- A small bellows suction cup for smooth, light work at up to 120 °C.
- It must hold 5.9 N at −60 kPa, close by 6.5 mm, follow a 10° slope and spring open when vented.
- It is pushed by hand onto a barbed nipple, which is its only neighbour. From the nipple's shoulder downwards: stem 4 mm across for 3 mm, then a barb 4.8 mm across. No glue or clip.
- It may take up 22 mm across and 24 mm below the shoulder.
- 20,000 are needed a year.

With one neighbour and no clip, the neck itself has to grip. Its 3.8 mm bore stretches 5 percent over the stem for 3 mm, then steps out to 4.6 mm, and the barb catches on that step. The neck is 9.4 mm across, so 2.8 mm of rubber closes round the stem.

The rating needs an 11.2 mm circle (5.9 / 0.06 = 98 mm²), and the 15.6 mm lip seals 14.6 mm. The wall is 0.7 mm at the 7 mm waist and thicker in the upper cone, which helps to spring the cup open. A 1.4 mm high band stiffens the crest of the fold. The folded wall ends the stroke, and two small ribs on the lower cone stop it clinging to the lip.

I choose silicone of 50 Shore A, compression moulded. The heat asks for it, and so does the mould: the waist stretches by about 120 percent as the cup is peeled off its core.

The model, in CadQuery:

```python
"""Cup 15, neck up, with the face of its lip on z = 0. The nipple's shoulder meets the top of the neck, at z = 21.7."""

import math
import cadquery as cq

lip_d, lip_edge, lip_land = 15.6, 0.5, 0.5
waist_d, waist_z, waist_bend, waist_wall = 7, 2.6, 0.5, 0.7
band_d, band_bottom, band_top = 17.9, 5.8, 7.2
band_under, band_over = 0.5, 0.5
band_edge, band_root, band_foot = 0.2, 0.7, 0.5
cone_d, cone_z, cone_blend = 9.4, 12.2, 0.6
collar, collar_edge = 21.7, 0.3
crest_d, crest_z, crest_r = 15.9, 6.3, 0.5
roof_d, roof_z = 4.6, 13.6
VENT_RIB_SPAN = (0.3, 0.85)  # of the way from waist to band; it keeps the shut fold from clinging
bore_d, bore_length = 3.8, 3
PUSH_ON_LEAD_IN = 0.1


def round_corner(before, point, after, radius):
    """Three points of the arc that rounds the corner of a section that lies at (radius, height) point."""
    corner = cq.Vector(point)
    back, on = (cq.Vector(before) - corner).normalized(), (cq.Vector(after) - corner).normalized()
    half = back.getAngle(on) / 2
    reach = radius / math.tan(half)
    middle = corner + (back + on).normalized() * (radius / math.sin(half) - radius)
    return corner + back * reach, middle, corner + on * reach


def waist_arc(radius, below, above):
    """Three points of the arc round the waist that runs tangent into the lip, from below, and into the lower cone, to above."""
    x, z = waist_d / 2 + waist_wall + waist_bend, waist_z

    def touch(point, side):
        way = math.dist(point, (x, z))
        angle = math.atan2(point[1] - z, point[0] - x) + side * math.acos(radius / way)
        return (x + radius * math.cos(angle), z + radius * math.sin(angle))

    return touch(below, -1), (x - radius, z), touch(above, 1)


def revolved(arc, corners):
    """The body whose section runs round the waist and on from corner to corner, each a point and its rounding."""
    section = cq.Workplane("XZ").moveTo(*arc[0]).threePointArc(arc[1], arc[2])
    points = [arc[2], *(point for point, _ in corners), arc[0]]
    for before, (point, radius), after in zip(points, corners, points[2:]):
        if radius:
            start, middle, end = round_corner(before, point, after, radius)
            section = section.lineTo(start.x, start.y).threePointArc(middle, end)
        else:
            section = section.lineTo(*point)
    return section.close().revolve(360, (0, 0, 0), (0, 1, 0))


def bellows_body():
    """The outside of lip, waist, band, upper cone and collar, as a full body."""
    lip_top, root = (lip_d / 2, lip_edge), (band_d / 2 - band_under, band_bottom)
    groove = waist_arc(waist_bend, lip_top, root)
    bellows = revolved(
        groove,
        [
            (root, band_root),
            ((band_d / 2, band_bottom), band_edge),
            ((band_d / 2, band_top), band_edge),
            ((band_d / 2 - band_over, band_top), band_foot),
            ((cone_d / 2, cone_z), cone_blend),
            ((cone_d / 2, collar), collar_edge),
            ((0, collar), 0),
            ((0, 0), 0),
            ((lip_d / 2, 0), 0),
            (lip_top, 0),
        ],
    )

    # Vent ribs down the lower cone, left and right
    start, end = (
        tuple(a + (b - a) * share for a, b in zip(groove[2], root))
        for share in VENT_RIB_SPAN
    )
    for side in (-1, 1):
        slope = (side * (end[0] - start[0]), 0, end[1] - start[1])
        rib = (
            cq.Workplane(cq.Plane(origin=(side * start[0], 0, start[1]), normal=slope))
            .circle(waist_wall / 2)
            .extrude(math.dist(start, end))
            .edges("%CIRCLE")
            .fillet(waist_wall / 4)
        )
        bellows = bellows.union(rib)
    return bellows


def chamber_body():
    """The air inside lip and fold, and up the neck to the foot of the bore."""
    land, crest = (lip_d / 2 - lip_land, 0), (crest_d / 2, crest_z)
    top = collar - bore_length
    return revolved(
        waist_arc(waist_bend + waist_wall, land, crest),
        [
            (crest, crest_r),
            ((roof_d / 2, roof_z), 0),
            ((roof_d / 2, top), 0),
            ((0, top), 0),
            ((0, 0), 0),
            (land, 0),
        ],
    )


result = (
    bellows_body()
    .cut(chamber_body())
    .faces(">Z")
    .workplane(origin=(0, 0, collar))
    .cskHole(bore_d, bore_d + 2 * PUSH_ON_LEAD_IN, 90)
)
```
